Design the pinion that drives a router axis along a hardened rack: module 2, 20 degrees, 24 wide. The pinion's axis is 24 mm from the rack's pitch line and can be shifted 1.5 either way to set the mesh.

It sits on a reducer shaft of 20 diameter with a 6 x 6 key, 28 long. Measured from the shaft's shoulder (25 diameter), the shaft ends at 35 and the rack lies between 11 and 35. A screw and a 28 mm washer on the shaft's end hold the pinion against the shoulder. A guard leaves a round room of 58 diameter; up to 9 from the shoulder, the drive plate leaves only a bore of 40.

Torque is 21.6 N m continuous and 64.8 N m at peak, in both directions, at up to 300 rpm. Expect wood dust and brushed-on grease. Backlash should be about 0.1 mm. Volume is 180 a year.

A 24 mm pitch radius at module 2 means 24 teeth. The tip diameter is 52, which leaves 3 mm to the guard all round. Each tooth is 0.1 mm thinner than nominal, for the backlash.

Peak force is 64.8 / 0.024 = 2,700 N. Over the 23 mm where pinion and rack overlap, the tooth root sees about 2700 / (23 x 2 x 0.34) = 170 MPa. The rack is hard and the dust abrasive, so the teeth are hobbed in 16MnCr5 and case-hardened; the bore is ground afterwards.

The toothed part is 24 wide. A plain 34 mm hub, 12 long, fills the space to the shoulder, clears the drive plate's bore by 3 mm all round and lets the hob run out. Total length is 36, one more than the shaft, so the washer clamps the pinion and not the shaft's end. The key presses on the keyway with 6,480 N / (28 x 2.5) = 93 MPa at peak.

CAD program (CadQuery, mm):

```python
"""Pinion. Its toothed end, under the washer, is z = 0; the shaft's shoulder is at z = 36."""

import math
import cadquery as cq

LEAD_IN = 0.5
MODULE = 2
TEETH = 24
PRESSURE_ANGLE = 20
BACKLASH = 0.1
PINION_R, TOOTH_PITCH = MODULE * TEETH / 2, math.pi * MODULE
PINION_W = 24
PINION_L = 36
PINION_HUB = 34
OUTPUT_D = 20
KEY_W = 6
KEYWAY_TO = 12.8
HUB_FILLET = 0.8
KEYWAY_FILLET = 0.5


def spot(r, angle):
    return (r * math.cos(math.radians(angle)), r * math.sin(math.radians(angle)))


def pinion_outline():
    """Involute teeth, one of them on +x, with round roots."""
    alpha = math.radians(PRESSURE_ANGLE)
    base, tip, root = PINION_R * math.cos(alpha), PINION_R + MODULE, PINION_R - 1.25 * MODULE
    involute = lambda a: math.tan(a) - a
    half = lambda r: math.degrees((TOOTH_PITCH - BACKLASH * 2) / 4 / PINION_R + involute(alpha) - involute(math.acos(base / r)))
    radii, step = [base + (tip - base) * k / 5 for k in range(6)], 360 / TEETH
    outline = cq.Workplane("XY").moveTo(*spot(base, -half(base)))
    for k in range(TEETH):
        rising = [spot(r, k * step - half(r)) for r in radii]
        falling = [spot(r, k * step + half(r)) for r in reversed(radii)]
        outline = (
            outline.spline(rising[1:], includeCurrent=True)
            .threePointArc(spot(tip, k * step), falling[0])
            .spline(falling[1:], includeCurrent=True)
            .threePointArc(spot(root, (k + 0.5) * step), spot(base, (k + 1) * step - half(base)))
        )
    return outline.close()


keyway = (
    cq.Workplane("XY")
    .box(KEYWAY_TO, KEY_W, PINION_L, centered=(False, True, False))
    .edges("|Z and >X")
    .fillet(KEYWAY_FILLET)
)

hub = cq.Workplane("XY").circle(PINION_HUB / 2).extrude(PINION_L)

result = (
    pinion_outline()
    .extrude(PINION_W)
    .union(hub)
    # the corner between the teeth and the hub
    .edges(cq.selectors.NearestToPointSelector((0, 0, PINION_W)))
    .fillet(HUB_FILLET)
    .faces(">Z")
    .workplane()
    .hole(OUTPUT_D)
    .faces(">Z")
    .edges()
    .chamfer(LEAD_IN)
    .cut(keyway)
)
```
